The rear of a 70 mm joint motor needs an end shield that carries bearing, brake and driver board. Zero is the motor housing's rear face, positive toward the motor. Angles are seen from the gear, anticlockwise from the motor leads.

- Housing: bore 52. Three M3 screws pass through to it on a 62 mm circle at 90, 210 and 330°.
- Bearing 6804 (20 × 32 × 7): -2 to 5, pushed rearward with 100 N.
- Brake coil: bore 37.06, outside 48, from 1.5 to 7.7, bonded on.
- Rear cover: bore 55, its face at -3.
- Driver board: 54 mm round, near face at -6.8, M2 screws at radius 24 and 30, 140 and 270°. A socket on that face needs 22 mm of width at 180°, from radius 17 outward.
- Leads: a 6 mm bundle at radius 28, 0°. It comes down a groove 7 mm wide in the housing's bore, and a bonded sleeve, 6.94 mm outside and 3 mm long, keeps it off the shield's metal.

The rotor has only 0.5 mm of air round it. Forty a year.

With 0.5 mm of air round the rotor, the bearing has to sit true to the housing. So the 31.98 mm bearing seat and the 51.97 mm spigot are turned in one chucking, from 6061 bar. The loads are light and this alloy cuts well.

A 1 mm lip behind the bearing takes the 100 N. The bearing's hub is 37 mm outside, and the brake coil is bonded over it, so one ring of metal does both jobs. The flange is 3 mm thick, and a second short spigot of 54.97 mm centres the cover.

The board rests on a ring 5 mm wide that stands 3.8 mm behind the flange, with M2 threads cut into it. Two gaps are milled through this ring: 22 mm for the socket and 9 mm for the leads. The leads come through a 7 mm hole at radius 28, clear of the brake coil.

CAD program (FreeCAD, mm):

```python
"""Small end shield. z = 0 is the gear's output face; the motor housing's rear face, the brief's zero, lies at z = -62.5."""

import FreeCAD as App
import Part
from FreeCAD import Vector
from math import cos, radians, sin


def circle_of(count, d, first=0):
    return [(d / 2 * cos(radians(first + 360 * k / count)), d / 2 * sin(radians(first + 360 * k / count))) for k in range(count)]


SLIP = 0.03
LEAD = 0.5
PITCH = {2: 0.4}
CLEAR = {3: 3.4}
BEARINGS = {"6804": (20, 32, 7)}
SEATS = {number: outside - 0.02 for number, (_, outside, _) in BEARINGS.items()}  # N7

d, gear, web, ring_pcd = 70, 30, 5, 62
bearing, stator, stack, room = "6804", 52, 13, 55
face = -gear - web
floor = face - 3.5
disc = floor - stack - 1
shield = disc - 8.5
tail = shield - 1.5
back = tail - 3
board = back - 3.8
cover_holes = circle_of(3, ring_pcd, 90)
lead_r = stator / 2 + 2

DRIVER_D = 54
DRIVER_HOLES = [(24 * cos(radians(angle)), 24 * sin(radians(angle))) for angle in (30, 140, 270)]
DRIVER_LEDGE = 5
PLUG_R = 21
PLUG_HALF = 11
LEAD_WAY = 7


def block(x0, x1, y0, y1, z0, z1):
    """A box between six planes."""
    return Part.makeBox(x1 - x0, y1 - y0, z1 - z0, Vector(x0, y0, z0))


def spun(profile):
    """The solid of a profile (r, z) or (r, z, chamfer) about the z axis."""
    points = []
    for before, (r, z, *edge), after in zip(profile[-1:] + profile[:-1], profile, profile[1:] + profile[:1]):
        here = Vector(r, 0, z)
        if edge:
            points += [here + (Vector(p[0], 0, p[1]) - here).normalize() * edge[0] for p in (before, after)]
        else:
            points.append(here)
    outline = Part.makePolygon(points + points[:1])
    return Part.Face(outline).revolve(Vector(0, 0, 0), Vector(0, 0, 1), 360)


def tapped(m, depth):
    core, end = round(m - PITCH[m], 1), depth + 2 * PITCH[m] + 0.5
    return spun([(0, 0), (m / 2, 0), (m / 2, depth), (core / 2, depth), (core / 2, end), (0, end + 0.3 * core)])


def shield_blank():
    """The end shield as it leaves the lathe: one spigot centres it in the housing, the other centres the cover."""
    outer, hub, spigot, pilot = SEATS[bearing] / 2, BEARINGS[bearing][1] / 2 + 2.5, (stator - SLIP) / 2, (room - SLIP) / 2
    return spun([(outer, back + 8.5, LEAD), (hub, back + 8.5, LEAD), (hub, shield), (spigot, shield, LEAD), (spigot, tail), (d / 2, tail, LEAD), (d / 2, back, LEAD),
                 (pilot, back), (pilot, back - 1.5, 0.3), (DRIVER_D / 2, back - 1.5), (DRIVER_D / 2, board, 0.3), (DRIVER_D / 2 - DRIVER_LEDGE, board), (DRIVER_D / 2 - DRIVER_LEDGE, back),
                 (outer - 1.5, back), (outer - 1.5, back + 1), (outer, back + 1)])


part = shield_blank()
part = part.cut(block(-d, -PLUG_R + 4, -PLUG_HALF, PLUG_HALF, board, back))  # the socket on the driver's underside
part = part.cut(block(PLUG_R - 4, d, -LEAD_WAY / 2 - 1, LEAD_WAY / 2 + 1, board, back))
part = part.removeSplitter()
part = part.cut(Part.makeCylinder(LEAD_WAY / 2, shield - back, Vector(lead_r, 0, back)))  # motor and brake leads, outside the brake
for x, y in cover_holes:
    part = part.cut(Part.makeCylinder(CLEAR[3] / 2, 3, Vector(x, y, back)))
for x, y in DRIVER_HOLES:
    part = part.cut(tapped(2, 5.4).translated(Vector(x, y, board)))

result = part.removeSplitter()
Part.show(result)
```
